A drone's right wing tip carries a green light, and this part covers it while completing the wing's shape. Distances are outboard from the centre line (x), aft from the wing root's leading edge (y) and up from the chord line (z), in mm.

- Seat: the foam ends at x 357 from the nose to y 70; the edge then runs through (360, 77) to (372, 81).
- Wing section at x 354: nose at y 30.2, chord 106, 7.7 above and 4.4 below the chord line.
- The tip rounds off: at x 363.5 the nose is cut back by 7 and the thickness is 60 %; at 365.7 it is 15 and 25 %. The part stays flush with it. The tip's sections, from x 354 out, lean 3° inboard toward the tail; their x is taken at the uncut leading edge.
- Light: 10 x 3.4, centred at y 52, z 1.2, standing 3.2 out from x 357.
- Exposed to knocks and sun.
- 10,000 a year.

The outside is settled by the wing, so the design is in the inside. I take the wing's own tip surface, cut it to the seat with 0.15 of room for the bond at its inboard face, and hollow it from that side.

The wall over the upper and lower faces is mostly 1.2 or more, but thins to about 0.95 at the inboard edge near y 70. The hollow ends at x 362.8, with the tip's lean (361.7 over the light's middle), which leaves up to 2.9 in front of the light and a solid rim where the tip strikes first.

Clear polycarbonate lets the light out forward, sideways, up and down, and bends rather than shatters in a knock. It must be a UV-stabilised grade, as the plain one yellows and turns brittle in the sun. The part is injection-moulded along the span: the hollow opens inboard and narrows outboard, so the core draws straight out.

The hollow runs forward until about 2.5 of solid nose is left at the inboard face, and about 3 further out. A plainer hollow that stops short of the nose would leave a lump about 7 deep and 7 high, which would sink and hold voids beside walls of 1.2. Toward the tip the hollow starts further aft: at the same part of the chord it would be only 0.2 high there, too low for round corners. Its inside corners have a radius of 0.6, half the wall, as polycarbonate cracks at sharp ones in a knock.

CAD program (CadQuery, mm):

```python
"""Right tip lens. It is the left one mirrored, so outboard is toward -x."""

import math
import cadquery as cq

WALL = 1.2  # moulded shells
BLEND = WALL / 2  # in the hollow's corners, which would crack if sharp
ROOT_X, TIP_X = 40, 365
ROOT_CHORD = 170
LEAD_SWEEP, TRAIL_SWEEP = 5.5, -6.2
WING_ABOVE, WING_BELOW = 0.073, 0.042
TRAILING_EDGE = 2.4
TIP_RAKE = 3
WING_TIP = ((12, 0, 0, 1), (8, 1, 0, 0.93), (5, 3, 1, 0.8), (2.5, 7, 4, 0.6), (1, 11, 10, 0.42), (0.3, 15, 18, 0.25))
LENS_PLAN = ((357, 20), (357, 70), (360, 77), (372, 81), (372, 20))


def tan(degrees):
    return math.tan(math.radians(degrees))


def aerofoil(plane, lead, trail, above, below, edge=TRAILING_EDGE, grow=0, front=0.25):
    """A section with the NACA four-digit thickness form and a blunt trailing edge, moved outward by grow; a shrunk one has its tail cut off, and its nose at front, the root of a part of the chord."""
    chord = trail - lead

    def point(u, high):
        s = u * u
        form = 2.969 * u - 1.26 * s - 3.516 * s**2 + 2.843 * s**3 - 1.036 * s**4
        return cq.Vector(lead + chord * s, high * form + math.copysign(edge / 2, high) * s**3, 0)

    if grow >= 0:
        stations = [0, 0.06, 0.14, 0.25, 0.4, 0.55, 0.7, 0.85, 1]
    else:
        stations = [front + (0.88 - front) * k / 5 for k in range(6)]
    sides = []
    for high in (above, -below):
        ways = [(point(u + 1e-4, high) - point(u - 1e-4, high)) * (1 / 2e-4) for u in stations]
        outward = [cq.Vector(-w.y, w.x, 0).normalized() * math.copysign(1, high) for w in ways]
        points = [point(u, high) + n * grow for u, n in zip(stations, outward)]
        tangents = [ways[0] * (1 + max(grow, 0) / 3), ways[-1]]
        sides.append(cq.Edge.makeSpline(points, tangents, parameters=stations, scale=False))
    upper, lower = sides
    ends = [cq.Edge.makeLine(upper.endPoint(), lower.endPoint())]
    if grow < 0:
        ends = [cq.Edge.makeLine(upper.startPoint(), lower.startPoint()), *ends]
    return cq.Wire.assembleEdges([*sides, *ends]).moved(cq.Location(plane))


def wing_lead(x):
    return (x - ROOT_X) * tan(LEAD_SWEEP)


def wing_trail(x):
    return ROOT_CHORD + (x - ROOT_X) * tan(TRAIL_SWEEP)


def wing_section(x, grow=0, nose=0, tail=0, full=1, rake=0, front=0.25):
    lead, chord = wing_lead(x), wing_trail(x) - wing_lead(x)
    plane = cq.Plane(origin=(x, lead, 0), xDir=(-tan(rake), 1, 0), normal=(1, tan(rake), 0))
    return aerofoil(plane, nose, chord - tail, WING_ABOVE * chord * full, WING_BELOW * chord * full, TRAILING_EDGE * math.sqrt(full), grow, front)


def wing_skin():
    """The rounded end of the wing, which holds the whole lens."""
    tip = [wing_section(TIP_X + 1 - inward, 0, nose, tail, full, TIP_RAKE) for inward, nose, tail, full in WING_TIP]
    return cq.Workplane(obj=cq.Solid.makeLoft(tip))


def lens_room():
    (_, *foot), (_, *top) = WING_TIP[1], WING_TIP[3]
    # toward the tip it starts further aft, where there is height for round corners
    room = cq.Solid.makeLoft(
        [
            wing_section(LENS_PLAN[0][0], -WALL, *foot, front=0.12),
            wing_section(TIP_X - 2.2, -WALL, *top, TIP_RAKE, front=0.22),
        ],
        True,
    )
    # all corners but those of the open side and of the tail, which lies past the lens
    return (
        cq.Workplane(obj=room)
        .edges()
        .filter(lambda e: e.Center().x > LENS_PLAN[0][0] + 0.1 and e.Center().y < 100)
        .fillet(BLEND)
    )


def make_left_tip_lens():
    plan = cq.Workplane("XY").polyline([(u + 0.15, v - 0.1) for u, v in LENS_PLAN]).close().extrude(10, both=True)
    return wing_skin().intersect(plan).cut(lens_room())


left = make_left_tip_lens()

result = left.mirror("YZ")
```
